This piece joins a prosthetic hand to its forearm socket, 20 a year. On the hand side it centres on a 23.96 mm spigot, 3.7 mm high, with a 10 mm bore and four M3 threads on a 17 mm circle at 45 degrees. It must stay at least 2 mm clear of the plate behind the spigot. The socket's nose slips over it with a 28.3 mm bore, 11.5 mm deep, and is held by four radial M3 countersunk screws, 3 mm beyond the spigot's end face and midway between the axial ones. A 25 N push on a fingertip 210 mm away bends the joint with 5.3 N m.

Everything here is round about one axis, so I turn it from 7075 bar and drill the eight holes afterwards. It is a ring 28 mm across and 9 mm long. A recess 24 mm across and 1.5 mm deep takes the spigot, whose end face is the seat, and this leaves 2.2 mm to the plate behind.

Four 3.4 mm holes pass the axial screws. Taking the edge of the seat as the pivot, 5.3 N m pulls the farthest screws with about 5300 / 40 = 133 N each, which is light for M3. The bore stays at 10 mm, as in the spigot.

The four radial threads sit 4.5 mm from the end and are 5.9 mm deep. Their core holes stop 1.6 mm short of the bore. Chamfers of 0.3 mm lead the spigot and the socket on.

The model, in build123d:

```python
"""Wrist adapter.

z runs along the axis from the ring's hand end toward the forearm; the spigot's end face seats at z = 1.5.
SPIGOT_END, ADAPTER_Y and ADAPTER_SCREW_Y are places along the whole hand, where z = 0 lies at 109.
"""

import math
from collections import namedtuple
from build123d import *

Drilled = namedtuple("Drilled", "at way d depth kind sink", defaults=("drill", 0))
PX = (1, 0, 0)
PY = (0, 1, 0)
NX = (-1, 0, 0)
NY = (0, -1, 0)
NZ = (0, 0, -1)
PITCH = {1.6: 0.35, 2: 0.4, 2.5: 0.45, 3: 0.5, 4: 0.7, 5: 0.8}
TAP_RUNOUT = 3  # pitches of core hole under a blind thread
LEAD_IN = 0.3
SPIGOT_D, SPIGOT_END, WRIST_BORE, WRIST_PCD = 24, 110.5, 10, 17
ADAPTER_D, ADAPTER_Y, ADAPTER_SCREW_Y = 28, (109, 118), 113.5
WRIST_BOLTS = [(WRIST_PCD / 2 * math.cos(math.radians(a)), WRIST_PCD / 2 * math.sin(math.radians(a))) for a in range(45, 360, 90)]
ADAPTER_L = ADAPTER_Y[1] - ADAPTER_Y[0]
ADAPTER_HOLES = [*(Drilled((x, y, ADAPTER_L), NZ, 3.4, ADAPTER_Y[1] - SPIGOT_END) for x, y in WRIST_BOLTS),
                 *(Drilled((-x * ADAPTER_D / 2, -y * ADAPTER_D / 2, ADAPTER_SCREW_Y - ADAPTER_Y[0]), (x, y, z), 3, 5.9, "tap")
                   for x, y, z in (PX, PY, NX, NY))]


def chamfered(r, z0, z1, first=LEAD_IN, last=LEAD_IN):
    return [(r - first, z0), (r, z0 + abs(first))][not first:] + [(r, z1 - abs(last)), (r - last, z1)][:1 + bool(last)]


ADAPTER_OUTLINE = chamfered(ADAPTER_D / 2, 0, ADAPTER_L)
ADAPTER_INSIDE = chamfered(SPIGOT_D / 2, 0, SPIGOT_END - ADAPTER_Y[0], -LEAD_IN, 0) + [(WRIST_BORE / 2, SPIGOT_END - ADAPTER_Y[0]),
    (WRIST_BORE / 2, ADAPTER_L)]
UPRIGHT = (Align.CENTER, Align.CENTER, Align.MIN)
CUT = Mode.SUBTRACT


def rod(d, start, way, length, mode=Mode.ADD):
    with Locations(Plane(start, z_dir=way)):
        Cylinder(d / 2, length, align=UPRIGHT, mode=mode)


def drill(holes):
    for hole in holes:
        rod(hole.d, hole.at, hole.way, hole.depth, CUT)
        if hole.kind == "tap":
            rod(hole.d - PITCH[hole.d], hole.at, hole.way, hole.depth + TAP_RUNOUT * PITCH[hole.d], CUT)
        if hole.sink:
            with Locations(Plane(hole.at, z_dir=hole.way)):
                Cone(hole.sink / 2, hole.d / 2 - 0.1, (hole.sink - hole.d) / 2 + 0.1, align=UPRIGHT, mode=CUT)


def turned(outside, inside=0, axis=Axis.Z):
    """A solid of revolution; inside is a bore's diameter or an outline."""
    inside = inside if isinstance(inside, list) else [(inside / 2, outside[0][1]), (inside / 2, outside[-1][1])]
    with BuildPart() as shape:
        with BuildSketch(Plane.XZ if axis == Axis.Z else Plane.YX):
            with BuildLine():
                Polyline(*outside, *inside[::-1], close=True)
            make_face()
        revolve(axis=axis)
    return shape.part


with BuildPart() as part:
    add(turned(ADAPTER_OUTLINE, ADAPTER_INSIDE))
    drill(ADAPTER_HOLES)

result = part.part
```
